Design the carrier for the two buffers that end an arm's slewing. It hangs from the turning head and meets a fixed pin, 18 mm thick, 172 mm from the slew axis.

Measure from the slew axis and from the brake disc's top face. The head's underside is at +56 mm; there an ear, 64 mm wide, reaches out to 238 mm. The slewing ring fills everything inside 162 mm. The buffers are 30 mm across and 30 mm high, with M8 studs 6 mm long, and their axes lie at +17 mm. Each must meet the pin squarely when the pin is 15° from the carrier's middle, so that the arm turns 330°.

The hardest blow is 28 kN on one buffer. Quantity: 60 a year.

Square contact at 15° on both sides asks for a wedge. Each face is parallel to the radius through the pin at that moment and lies 39 mm behind it: 9 mm for half the pin and 30 mm for the buffer. The wedge grows from 8 mm wide near the ring to 41 mm outside, over 62 mm. Its inner end clears the ring by 3.6 mm.

It is 50 mm high, so it ends 6 mm above the disc. A blow acts 39 mm under the weld: 28 kN x 39 mm = 1.1 kN·m, about 200 MPa at the root. S355 carries that, and it welds well to the ear.

The outline is flame-cut from 50 mm plate. The two M8 holes meet inside the narrow wedge, so both are drilled in a jig before either is tapped.

The part in FreeCAD (millimetres):

```python
"""Stop lug. Its origin is on the slew axis, at the height of the lug's lower end: 6 mm above the brake disc's top face."""

import math

import FreeCAD as App
import Part
from FreeCAD import Vector

UP = Vector(0, 0, 1)
THREAD_PITCH = {8: 1.25}


def polar(r, angle):
    return Vector(r * math.cos(math.radians(angle)), r * math.sin(math.radians(angle)), 0)


SLEW_SWING = 165
SLEW_RING_HEIGHT = 52
RING_STEP = 2
RING_PROUD = 6
ARM_BUFFER_D = 30
ARM_BUFFER_H = 30
ARM_BUFFER_STUD = 8
ARM_BUFFER_STUD_LENGTH = 6
STOP_PIN_D = 18
BUFFER_OFF = ARM_BUFFER_D / 2 + 2

STOP_LUG_H = 50
# its faces lie so far back from two radii, and reach from end to end along them
WEDGE_SPREAD = 180 - SLEW_SWING
WEDGE_BACK = STOP_PIN_D / 2 + ARM_BUFFER_H
WEDGE_ENDS = (161, 225)
WEDGE_BUFFER_AT = 178
CORNER_R = 2


def on_wedge(along, side, z=0):
    p = polar(along, WEDGE_SPREAD) + polar(WEDGE_BACK, WEDGE_SPREAD - 90)
    return Vector(p.x, side * p.y, z)


def blind_thread(d, at, along, depth):
    """A blind thread has its tap drill three pitches deeper."""
    start = at - along
    pitch = THREAD_PITCH[d]
    thread = Part.makeCylinder(d / 2, depth + 1, start, along)
    drill = Part.makeCylinder((d - pitch) / 2, depth + 1 + 3 * pitch, start, along)
    return thread.fuse(drill).removeSplitter()


near, far = WEDGE_ENDS
corners = [on_wedge(near, -1), on_wedge(far, -1), on_wedge(far, 1), on_wedge(near, 1)]
face = Part.Face(Part.makePolygon(corners + corners[:1]))
thickness = STOP_LUG_H

plate = face.extrude(UP * thickness)
upright = [e for e in plate.Edges if abs(e.BoundBox.ZLength - thickness) < 0.01]
plate = plate.makeFillet(CORNER_R, upright)

buffer_z = BUFFER_OFF - (SLEW_RING_HEIGHT + RING_PROUD - RING_STEP) + STOP_LUG_H
holes = [
    blind_thread(
        ARM_BUFFER_STUD,
        on_wedge(WEDGE_BUFFER_AT, s, buffer_z),
        polar(1, s * (WEDGE_SPREAD - 90)),
        ARM_BUFFER_STUD_LENGTH + 2,
    )
    for s in (-1, 1)
]

result = plate.cut(holes).removeSplitter()
Part.show(result)
```
